Fifty-four of these passive body modules are needed a year for a crawling robot that drags them over dry indoor floors and lifts eight at a time, so mass counts. They repeat at a pitch of 67 mm, and between two of them lies a plate 53 mm square and 4 mm thick with a 45 mm round opening; any of the four sides may instead take a 53 mm square joint plate. Each side's plate is centred 30 mm above the floor and held by four M2 screws on a 42 mm square, with 6 mm washers at one end and inserts 3 mm long at the other, under up to 1 N·m; a straight 1.5 mm hex driver must reach screws whose heads lie inside, and servo leads with plugs of 7.9 x 2.6 mm pass from side to side.

Low mass and reach for the driver both point to a shell open above and below. I print it upright in PLA with 2 mm walls, 63 mm over the walls and 60 mm high. Corner posts stand 2 mm proud, so neighbours touch at 67 mm and each side keeps a recess 54 mm wide, 0.5 mm clear of the plate at each edge. A ledge 3 mm high carries a loose plate within 0.5 mm of its place.

The wall thickens to 4.5 mm round each hole, enough for the 3 mm insert. All holes are 3 mm, so each takes an insert, passes a screw or lets the driver through from the opposite wall. A 45 mm window in each side passes the leads.

Pads stiffen the corners and stay 0.4 mm clear of the washers. The upper ones grow out of sloped corbels, so only the window crowns need support.

The part in FreeCAD (millimetres):

```python
"""Cube."""

import FreeCAD as App
import Part
from FreeCAD import Vector

FACE_Z = 30  # height of a face's middle
BOLT_SQUARE = 42
INSERT_HOLE = 3  # takes an M2 heat-set insert, or passes a screw or the bar of a straight 1.5 mm hex driver
WASHER_D = 6  # captive on each M2 screw: 12 MPa on the PLA at 0.1 N m
RECESS_W = 54  # between the corner posts
RECESS_D = 2
LEDGE_H = 3
WINDOW_D = 45
LEAD_IN = 0.4
CUBE_W = 63
CUBE_H = 60
CUBE_WALL = 2
PITCH = CUBE_W + 2 * RECESS_D
POST_R = 0.8
PAD_RISE = 0.4  # the corner pads stand above the rim
PAD_FROM = (BOLT_SQUARE + WASHER_D) / 2 + LEAD_IN  # a pad's side clears the washer beside it
PAD_H = 12.5
BAND_W = 1
BAND_H = 5
CUBE_GRIP = 4.5  # the wall thickens inward round each hole
CUBE_BOSS = 7
UP = Vector(0, 0, 1)


def block(length, width, height):
    return Part.makeBox(length, width, height, Vector(-length / 2, -width / 2, 0))


def turned(shape, angle):
    return shape.rotated(Vector(0, 0, 0), UP, angle)


def square(start, end, z):
    return Part.makePolygon([
        Vector(start, start, z), Vector(end, start, z), Vector(end, end, z),
        Vector(start, end, z), Vector(start, start, z),
    ])


def boss(profile, y):
    points = [Vector(x, y, z) for x, z in profile]
    face = Part.Face(Part.makePolygon(points + points[:1]))
    return face.extrude(Vector(0, 3 * CUBE_BOSS / 2, 0))


inner = CUBE_W - 2 * CUBE_WALL
post = (PITCH - RECESS_W) / 2
pad = CUBE_W / 2 - PAD_FROM
taper = RECESS_W / 2 - PAD_FROM
seat = CUBE_W / 2 - CUBE_GRIP
low, high = FACE_Z - BOLT_SQUARE / 2, FACE_Z + BOLT_SQUARE / 2

cube = block(CUBE_W, CUBE_W, CUBE_H - PAD_RISE)
for length, width in ((PITCH, RECESS_W), (RECESS_W, PITCH)):
    cube = cube.fuse(block(length, width, LEDGE_H))
cube = cube.removeSplitter()

room_h = CUBE_H - PAD_RISE - BAND_H
room = block(inner, inner, room_h)
room = room.makeChamfer(BAND_W, [e for e in room.Edges if e.CenterOfMass.z > room_h - 0.01])  # the rim thickens inward
cube = cube.cut(room)
cube = cube.cut(block(inner - 2 * BAND_W, inner - 2 * BAND_W, CUBE_H)).removeSplitter()

# corner posts
corner_post = Part.makeBox(post, post, CUBE_H, Vector(RECESS_W / 2, RECESS_W / 2, 0))
corner_post = corner_post.makeFillet(
    POST_R, [e for e in corner_post.Edges if min(e.CenterOfMass.x, e.CenterOfMass.y) > CUBE_W / 2])

lower_pad = Part.makeBox(pad, pad, PAD_H, Vector(PAD_FROM, PAD_FROM, 0))
upper_pad = lower_pad.translated(Vector(0, 0, CUBE_H - PAD_H))

# carries an upper pad without support
wall_middle = (CUBE_W - CUBE_WALL) / 2
corbel = Part.makeLoft([
    square(PAD_FROM + taper, wall_middle, CUBE_H - PAD_H - 2 * taper),
    square(PAD_FROM, wall_middle, CUBE_H - PAD_H),
], True)

# bosses from each hole to its pad
lower_boss = [(inner / 2, 0), (inner / 2, low + CUBE_BOSS / 2), (seat, low + CUBE_BOSS / 2), (seat, 0)]
upper_boss = [
    (inner / 2, high - CUBE_BOSS / 2 - CUBE_GRIP + CUBE_WALL),
    (inner / 2, CUBE_H - BAND_H),
    (seat, CUBE_H - BAND_H),
    (seat, high - CUBE_BOSS / 2),
]
boss_from = (BOLT_SQUARE - CUBE_BOSS) / 2
bosses = [
    boss(profile, y)
    for profile in (lower_boss, upper_boss)
    for y in (boss_from, -boss_from - 3 * CUBE_BOSS / 2)
]

for shape in [corner_post, lower_pad, upper_pad, corbel] + bosses:
    cube = cube.fuse([turned(shape, angle) for angle in (0, 90, 180, 270)]).removeSplitter()

holes = [Part.makeCylinder(WINDOW_D / 2, 2 * PITCH, Vector(0, -PITCH, FACE_Z), Vector(0, 1, 0))]
for x in (-BOLT_SQUARE / 2, BOLT_SQUARE / 2):
    for z in (low, high):
        holes.append(Part.makeCylinder(INSERT_HOLE / 2, 2 * PITCH, Vector(x, -PITCH, z), Vector(0, 1, 0)))
for angle in (0, 90):
    cube = cube.cut([turned(hole, angle) for hole in holes])
cube = cube.removeSplitter()

cube = cube.makeChamfer(LEAD_IN, [
    e for e in cube.Edges
    if e.BoundBox.ZMax < 0.01 and max(abs(e.CenterOfMass.x), abs(e.CenterOfMass.y)) > CUBE_W / 2
])

result = cube
Part.show(result)
```
